A detachable drone arm connects its power through a blind-mating plug. Your part holds the fixed half of that plug inside the arm's socket tube. We use six per aircraft, 360 a year.

Datum: the tube's axis, at a ledge facing the arm. From the ledge outward the tube's bore is 46 mm; behind it, 44 mm. The tube's outside is 48.5 mm. The arm's key marks 0°.

The plug's body is 26 mm across and passes through your part. Its flange, 44 mm across and 2 mm thick, bears on your outer face 6 mm from the ledge. Two tapping screws 2.9 x 9.5 hold it, at radius 19 mm and 70° either side of the key.

A 3 x 8 mm dowel comes in radially through the tube wall at 180°, 3 mm from the ledge, and must fix the angle. Each fitted arm pushes toward the ledge, and each removed one pulls away. The joint is sealed against rain.

The carrier is a plain ring, and I sinter it in PA12: it insulates, takes tapping screws without inserts, and 360 a year nest easily in the printer.

The outside is 45.6 mm, which leaves 0.2 mm a side for glue in the 46 mm bore. A 0.2 mm chamfer seats it cleanly on the ledge, so the push of a mating arm goes into metal and not into the glue. The hole for the plug is 26.4 mm.

Six millimetres of thickness bring the flange to its place and fill with thread under the two screws. Their tips come out behind the ring, inside the 44 mm bore, where nothing is in the way.

The dowel's hole is 3.2 mm, in the middle of the thickness, with 1.4 mm of nylon above and below. It is blind and stops about 3 mm short of the plug. The dowel fixes the angle and backs up the glue when an arm is pulled out.

The model, in CadQuery:

```python
"""Plug carrier."""

import math
import cadquery as cq

PILOT = 2.3  # for tapping screws 2.9
BOND = 0.2  # glue line in a bore or pocket, a side
BED = 0.1  # glue line round the dowel, a side
SOCKET_BORE = 46  # H8
SOCKET_WALL = 1.25
PLUG_SEAT = 26.4
PLUG_SCREW_R, PLUG_SCREW_TURN = 19, 70  # either side of the key, so that a plug goes on one way only
CARRIER_T = 6
CARRIER_PIN = (3, 8)  # opposite the key; it clocks the carrier in the socket


def polar(radius, angle):
    return radius * math.cos(math.radians(angle)), radius * math.sin(math.radians(angle))


SOCKET_D = SOCKET_BORE + 2 * SOCKET_WALL
PLUG_SCREWS = [polar(PLUG_SCREW_R, side * PLUG_SCREW_TURN) for side in (-1, 1)]
CARRIER_PIN_AT = (-SOCKET_D / 2, 0, CARRIER_T / 2)  # on the socket's outside, from the carrier's origin

carrier = (
    cq.Workplane("XY")
    .circle(SOCKET_BORE / 2 - BOND)
    .circle(PLUG_SEAT / 2)
    .pushPoints(PLUG_SCREWS)
    .circle(PILOT / 2)
    .extrude(CARRIER_T)
    .faces("<Z")
    .edges(cq.selectors.RadiusNthSelector(-1))
    .chamfer(0.2)
)
pin_hole = (
    cq.Workplane("YZ", origin=CARRIER_PIN_AT)
    .circle(CARRIER_PIN[0] / 2 + BED)
    .extrude(CARRIER_PIN[1] + BOND)
)

result = carrier.cut(pin_hole)
```
